Background: a small brushless motor whose outside spins. This is its fixed part, bolted to a drone's arm. Heights are in mm above the arm's top face, on the motor's axis.

- Four M2 screws come up through the arm on a 9 circle, 90 degrees apart, and reach 2.5 above it.
- Two ball bearings, 2 x 5 x 2.5: the lower one's bottom face is at 0, the upper one's top face at 9.9.
- The wound stator has a 6.24 bore, is 4 high, and its core starts at 4.8. Its copper hangs down to 3.8.
- The rotor's ring, 18.4 across, comes down to 4.1.
- The propeller pulls the shaft up with 3.5 N. A clip under the lower bearing passes this to that bearing's inner ring. Peak torque is 32 mN m.
- Dust and wet grass; every gram counts.
- 8,000 a year.

Both bearings must share one axis, so this is a turned part, with the feet milled afterwards. 7075 keeps thin walls and M2 threads strong at low weight, and anodising protects it from damp.

A tube 6.2 mm across carries the stator, glued on. Below, it thickens to 6.9 mm, and that shoulder sets the core's height at 4.8 mm. The bearing seats are 4.99 mm for a light press fit, which leaves a 0.6 mm wall. Between them the bore narrows to 4.2 mm. The step holds the bearings apart, and the lower one pushes up against it with the propeller's 3.5 N.

The foot is a cross, 15.6 mm from tip to tip, with 4.2 mm legs: metal only where the screws are. It is 2.6 mm thick, so the screws use nearly its full depth and end 1.3 mm under the copper. Peak torque puts 32/4.5 = 7 N on four screws, under 2 N each.

The model, in CadQuery:

```python
"""Motor base."""

import math
import cadquery as cq

M2 = 2
MOTOR_CIRCLE = 9
BASE_D, BASE_T, BASE_LEG, BASE_NECK_D, TUBE_D, BASE_BORE, LEAD_IN = 15.6, 2.6, 4.2, 6.9, 6.2, 4.2, 0.2
BEARING_H = 2.5
BEARING_SEAT = 4.99
TUBE_H = 9.9
STATOR_Z = 4.8


def polar(radius, angle):
    return radius * math.cos(math.radians(angle)), radius * math.sin(math.radians(angle))


MOTOR_SCREWS = [polar(MOTOR_CIRCLE / 2, angle) for angle in (45, -45, 135, -135)]


def base_cross():
    cross = (
        cq.Workplane("XY")
        .slot2D(BASE_D, BASE_LEG, 45)
        .extrude(BASE_T)
        .union(cq.Workplane("XY").slot2D(BASE_D, BASE_LEG, -45).extrude(BASE_T))
    )
    inner = cq.selectors.BoxSelector((-BASE_LEG, -BASE_LEG, 0), (BASE_LEG, BASE_LEG, BASE_T))
    return cross.edges("|Z").edges(inner).fillet(2.2)


base = (
    base_cross()
    .union(cq.Workplane("XY").circle(BASE_NECK_D / 2).extrude(STATOR_Z))
    .union(cq.Workplane("XY").circle(TUBE_D / 2).extrude(TUBE_H))
    .faces(">Z")
    .edges()
    .chamfer(LEAD_IN)
)
base = base.faces(">Z").workplane(origin=(0, 0, 0)).hole(BASE_BORE)
for end in (">Z", "<Z"):
    base = (
        base.faces(end)
        .workplane(origin=(0, 0, 0))
        .cskHole(BEARING_SEAT, BEARING_SEAT + 2 * LEAD_IN, 90, BEARING_H)
    )
base = base.faces("<Z").workplane(origin=(0, 0, 0)).pushPoints(MOTOR_SCREWS).hole(M2, BASE_T)

result = base
```
